A welder sets the focus of a laser gun by screwing a tube in or out of its nose. This nut then locks the tube.

- The tube has an M12 x 0.75 outside thread. Ahead of the thread is a shoulder 13 mm in diameter.
- The nut tightens against the nose's front face, which is a ring 15 mm in outside diameter.
- At the middle setting, 21 mm of tube lies between that face and the shoulder. The tube must still go at least 8 mm further in.
- It is turned and tightened by fingers, often in gloves, and must not work loose while the gun is pressed and knocked with about 30 N at the nozzle.
- The gun should be light, and the nut is near the heat of the weld.
- Quantity: 400 a year.

Travel limits the thickness: 21 mm less 8 leaves 13 at most. I make the nut 9 mm thick, which gives 12 threads of grip and leaves 12 mm of inward travel.

Aluminium 6061-T6 keeps it light and is strong enough for finger torque. It is turned and tapped in one clamping, so that its face is square to the thread and seats evenly on the nose.

The first 3 mm are a neck of 15 mm diameter, the same as the face it locks against. The neck also gives the chuck a plain surface to hold while the grip is cut. A short cone leads up to the 16.5 mm grip.

The grip has 40 straight flutes, 0.25 mm deep, milled with a 1.5 mm round form. They give gloved fingers a hold along the turning direction. The outer edge has a 0.5 mm chamfer.

CAD program (OpenSCAD, mm):

```openscad
// Focus locknut.

$fn = 96;

NOSE_BOSS_D = 15;
LOCKNUT_D = 16.5;
LOCKNUT_T = 9;
LOCKNUT_NECK = 3;
FLUTE_D = 1.5;
FLUTE_DEPTH = 0.25;
FOCUS_THREAD = [12, 0.75];

// A straight knurl round the z axis.
module flutes(d, span, count) {
    for (k = [0 : count - 1])
        rotate([0, 0, (180 + 360 * k) / count])
            translate([(d + FLUTE_D) / 2 - FLUTE_DEPTH, 0, span[0]])
                cylinder(d = FLUTE_D, h = span[1] - span[0]);
}

// A profile of [diameter, height], revolved about the z axis.
module turned(profile) {
    rotate_extrude()
        polygon([for (p = profile) [p[0] / 2, p[1]]]);
}

d = FOCUS_THREAD[0];

difference() {
    turned([
        [d, 0],
        [NOSE_BOSS_D, 0],
        [NOSE_BOSS_D, LOCKNUT_NECK],
        [LOCKNUT_D, LOCKNUT_NECK + 0.75],
        [LOCKNUT_D, LOCKNUT_T - 0.5],
        [LOCKNUT_D - 1, LOCKNUT_T],
        [d, LOCKNUT_T]
    ]);
    flutes(LOCKNUT_D, [LOCKNUT_NECK, LOCKNUT_T], 40);
}
```
